- Anchor for the spring that helps to raise a drone's landing leg; it also ties together the two cheeks it stands between.
- Datum: the inner face of one cheek. The other is 30 mm away.
- Each cheek is 2 mm thick, with a 2.7 mm hole on the post's axis.
- The spring's end is a hook of 1 mm wire, 4.1 mm across inside. It must stay midway between the cheeks while it swings with the leg.
- Pull: about 20 N, square to the axis.
- The leg's lever comes to about 3.7 mm from the post's axis when the leg is up, so keep within 7 mm across.
- Outdoors, with dust and grass.
- 6,000 a year.

The post works as a spacer and a pin at once, so it is a plain turned bar, 6 mm across and exactly 30 mm long. Both ends are tapped M2.5, 8 mm deep. An M2.5 x 8 screw through the 2 mm cheek uses 6 mm of that.

A groove in the middle keeps the hook in place. It is 1.1 mm wide for the 1 mm wire, and 4 mm across at the bottom, so the hook lies round it with little play and can turn. The groove is also the weakest section. Taken as a simple beam, it sees 20 x 30 / 4 = 150 N mm, or 24 MPa, which is little for 6061-T6.

The threads end 7 mm from the middle, so the neck stays solid. Small chamfers clear the burrs, and anodising protects the surface.

The model, in build123d:

```python
"""Spring post."""

import math
from functools import cache
from build123d import *

POST_THREAD = 8
HOUSING_W = 30
ANCHOR_D = 6
ANCHOR_NECK = 4
ANCHOR_GROOVE = 1.1
BASE = (Align.CENTER, Align.CENTER, Align.MIN)
CUT = Mode.SUBTRACT


def tan(angle):
    return math.tan(math.radians(angle))


def outline(*corners):
    """A sketch through corners (x, y) or (x, y, radius)."""
    clockwise = sum(a[0] * b[1] - b[0] * a[1] for a, b in zip(corners, corners[1:] + corners[:1])) < 0
    with BuildSketch() as sketch:
        Polygon(*(c[:2] for c in (reversed(corners) if clockwise else corners)), align=None)
        for x, y, radius in (c for c in corners if len(c) == 3):
            fillet(sketch.vertices().sort_by_distance((x, y, 0))[0], radius)
    return sketch.sketch


def turned(*corners, mode=Mode.ADD, plane=Plane.XY):
    """Revolves a section of (radius, height) about the plane's normal."""
    revolve(plane.location * (Plane.XZ * outline(*corners)), Axis(plane.origin, plane.z_dir), mode=mode)


def pins(d, spots, start, end, plane=Plane.XY, draft=0, mode=Mode.ADD):
    """Round bosses, d across at the start."""
    with BuildPart(mode=Mode.PRIVATE) as pin:
        turned((0, start), (d / 2, start), (d / 2 - abs(end - start) * tan(draft), end), (0, end))
    add([plane * Pos(x, y) * pin.solid() for x, y in spots], mode=mode)


def holes(d, spots, start, end, plane=Plane.XY, draft=0):
    pins(d, spots, start, end, plane, draft, CUT)


ORIGIN = [(0, 0)]


@cache
def make_spring_post():
    with BuildPart() as piece:
        Cylinder(ANCHOR_D / 2, HOUSING_W, align=BASE)
        chamfer(piece.edges().filter_by(GeomType.CIRCLE), 0.3)
        turned(*((r, (HOUSING_W + z * ANCHOR_GROOVE) / 2) for r, z in ((ANCHOR_NECK / 2, -1), (ANCHOR_D, -1), (ANCHOR_D, 1), (ANCHOR_NECK / 2, 1))), mode=CUT)
        holes(2.5, ORIGIN, 0, POST_THREAD)
        holes(2.5, ORIGIN, HOUSING_W, HOUSING_W - POST_THREAD)
    return piece.part


result = make_spring_post()
```
